A model aircraft of about 1.4 kg stands on two of these, one at the front and one at the rear. Each reaches out to a foot on either side. Heights are from the ground, widths from the middle plane.

- It bolts up against a flat face at height 27, with holes 6.3 mm deep for 2.9 × 9.5 mm tapping screws at ±12.
- The aircraft may be dropped 100 mm onto level ground. The lowest hard part is 20 mm up and must not touch.
- At least 115 mm between the feet's centres, so that it doesn't tip on landing.
- The feet should slide over short grass and not dig in.
- It must recover its shape after the drop, from freezing weather to summer heat.
- 3,000 a year.

The drop has to be absorbed by bending, so I want a tough, springy piece: unfilled PA6, both legs and both feet in one moulding.

The energy is up to 13.7 N × 118 mm ≈ 1.6 J, and the legs have 20 mm in which to take it. Dry nylon has about 2.8 GPa, but outdoors it takes up water: moist PA6 has about 1 GPa at room temperature and 0.6 GPa at 40 °C. Legs 11.5 mm wide at the root and 5.5 mm at the foot would save about 10 g on each support and give about 12 mm when dry. Moist, they would need about 22 and 29 mm, so the aircraft would strike the ground, in summer heat by about 9 mm. The legs are therefore 30 mm wide at the root and 15 mm at the foot, at the same depth, with four 3.4 mm ribs below. That makes them about 2.4 times as stiff, with about 12 N/mm at each of four feet when dry, 4.3 when moist and 2.6 when moist at 40 °C. They then give about 8, 13 and 18 mm. Stiffness and root stress are estimates, and the stress is high enough to need a drop test.

Each leg tapers from 30 × 7 mm at the root to 15 × 3 mm at the foot, which spreads the bending along it. Over the inner 55 % it has three channels between its ribs, open below. That keeps the thick root from sinking in the mould, and the cores pull straight down.

The feet are 132 mm apart, 36 mm long, with rounded edges for grass. Under each screw's head 3.4 mm of nylon remains, so a 9.5 mm screw reaches 6.1 mm into its 6.3 mm hole.

The part in FreeCAD (millimetres):

```python
"""Landing support."""

import FreeCAD as App
import Part
from FreeCAD import Vector

SHAFT_Z = 41
CLEAR_3 = 3.2
PAD_Z = -14
PAD_SCREW_Y = 12
LEG_ROOT_T, LEG_TIP_T, LEG_ROOT_W, LEG_TIP_W, LEG_KNEE_Y, LEG_RAKE = 7, 3, 30, 15, 17, 9
LEG_WALL, LEG_CORED, LEG_HEAD_D = 3.4, 0.55, 6.2  # the legs have three channels, open below, over this part of their length; a drop of 100 bends them about 8 when dry and 18 when moist at 40 °C
FOOT_Y, FOOT_LENGTH, FOOT_W, FOOT_T = 66, 36, 6, 4


def outline(points, y):
    points = [Vector(x, y, z) for x, z in points]
    return Part.makePolygon(points + points[:1])


def hole(piece, at, along, d, depth):
    """Takes a round hole out of the piece."""
    return piece.cut(Part.makeCylinder(d / 2, depth, Vector(*at), Vector(*along)))


LEG_TOP_Z = SHAFT_Z + PAD_Z


def leg_section(x, y, z, width, depth):
    lean = 0.3
    return outline([(x - width / 2, z), (x - width / 2 + lean, z - depth / 2), (x + width / 2 - lean, z - depth / 2), (x + width / 2, z), (x + width / 2 - lean, z + depth / 2), (x - width / 2 + lean, z + depth / 2)], y)


LEG_ROWS = [(0, LEG_KNEE_Y, LEG_TOP_Z - LEG_ROOT_T / 2, LEG_ROOT_W, LEG_ROOT_T), (LEG_RAKE, FOOT_Y - 2, FOOT_T / 2 + 0.3, LEG_TIP_W, LEG_TIP_T)]


def leg_channel(lane):
    """One of three hollows under both legs, between four ribs; lane 0 is the middle one. It narrows and runs out toward the feet."""
    def section(x, y, z, width, depth, wall):
        half, roof, floor = (width - 4 * LEG_WALL) / 6, z + depth / 2 - wall, z - depth / 2 - 1
        x += lane * (2 * half + LEG_WALL)
        return outline([(x - half - 0.2, floor), (x + half + 0.2, floor), (x + half, roof), (x - half, roof)], y)

    knee, foot = LEG_ROWS
    end = [a + (b - a) * LEG_CORED for a, b in zip(knee, foot)]
    rows = [(*knee, LEG_WALL), (*end, end[-1] - 0.3)]
    return Part.makeLoft([section(x, side * y, *rest) for side, run in ((-1, rows[::-1]), (1, rows)) for x, y, *rest in run], True, True)


def leg_foot(side):
    r, reach = FOOT_W / 2, (FOOT_LENGTH - FOOT_W) / 2
    y = side * FOOT_Y
    left, right = LEG_RAKE - reach, LEG_RAKE + reach
    slot = Part.Wire([
        Part.LineSegment(Vector(left, y - r, 0), Vector(right, y - r, 0)).toShape(),
        Part.Arc(Vector(right, y - r, 0), Vector(right + r, y, 0), Vector(right, y + r, 0)).toShape(),
        Part.LineSegment(Vector(right, y + r, 0), Vector(left, y + r, 0)).toShape(),
        Part.Arc(Vector(left, y + r, 0), Vector(left - r, y, 0), Vector(left, y - r, 0)).toShape(),
    ])
    foot = Part.Face(slot).extrude(Vector(0, 0, FOOT_T))
    return foot.makeFillet(1.5, [e for e in foot.Edges if e.BoundBox.ZLength < 0.01])


channels = [leg_channel(lane) for lane in (-1, 0, 1)]
support = Part.makeLoft([leg_section(x, side * y, *rest) for side, rows in ((-1, LEG_ROWS[::-1]), (1, LEG_ROWS)) for x, y, *rest in rows], True, True)
for channel in channels:
    support = support.cut(channel)
for side in (1, -1):
    support = support.fuse(leg_foot(side)).removeSplitter()
    support = hole(support, (0, side * PAD_SCREW_Y, LEG_TOP_Z), (0, 0, -1), CLEAR_3, LEG_WALL)
    support = hole(support, (0, side * PAD_SCREW_Y, LEG_TOP_Z - LEG_WALL), (0, 0, -1), LEG_HEAD_D, LEG_ROOT_T)

result = support.removeSplitter()
Part.show(result)
```
